Steel pins of 2.00 mm end in an aluminium gear housing that is too soft to carry them directly. Design the bush that goes between.

- Housing seat: bore 3.00 mm, 1.9 mm deep to its shoulder.
- A gear's thrust face runs against the bush, which must therefore stand 0.1 mm proud of the housing.
- Two places take a turning journal: up to 60 N at stall, and 1,900 rpm unloaded. The third holds the end of a fixed pin with up to 150 N.
- Two of the three are in a cover that is lowered blind over the pins.
- Greased, -10 to 50 °C outside.
- 6,000 a year, three to a servo. One fitter presses them in.

A plain turned ring does all three jobs. Brass C360 cuts cleanly at this size and runs well against hardened steel with grease.

The length follows from the seat: 1.9 + 0.1 = 2.0 mm. The outside is 3.02 mm, a press of 0.02 mm in the bore. The hole is 2.01 mm, which gives the journal 0.01 mm of play. It closes a little in pressing, so the reamer goes through again afterwards.

Each end of the hole has a 0.2 mm chamfer. That opens the mouth to 2.41 mm, so that a pin standing slightly aside still finds its way in as the cover comes down. The outer edges are broken by 0.1 mm to start the press. Both ends are alike, so the fitter can't put a bush in the wrong way round.

At stall the turning journal bears on about 2×1.3 mm: 60 / 2.6 = 23 MPa.

CAD program (CadQuery, mm):

```python
"""Pin bush."""

import cadquery as cq

PRESS = 0.02
SLIP = 0.01  # play of the pin in the hole
BREAK = 0.1
PIN_D = 2
BUSH_SEAT_D, BUSH_L, BORE_LEAD_IN = 3, 2, 0.2
PIN_BORE = PIN_D + SLIP
length = BUSH_L

bush = (
    cq.Workplane("XY")
    .circle((BUSH_SEAT_D + PRESS) / 2)
    .extrude(length)
    .edges("%CIRCLE")
    .chamfer(BREAK)
    .faces(">Z")
    .workplane()
    .hole(PIN_BORE)
    .edges("%CIRCLE")
    .edges(cq.selectors.RadiusNthSelector(0))
    .chamfer(BORE_LEAD_IN)
)

result = bush
```
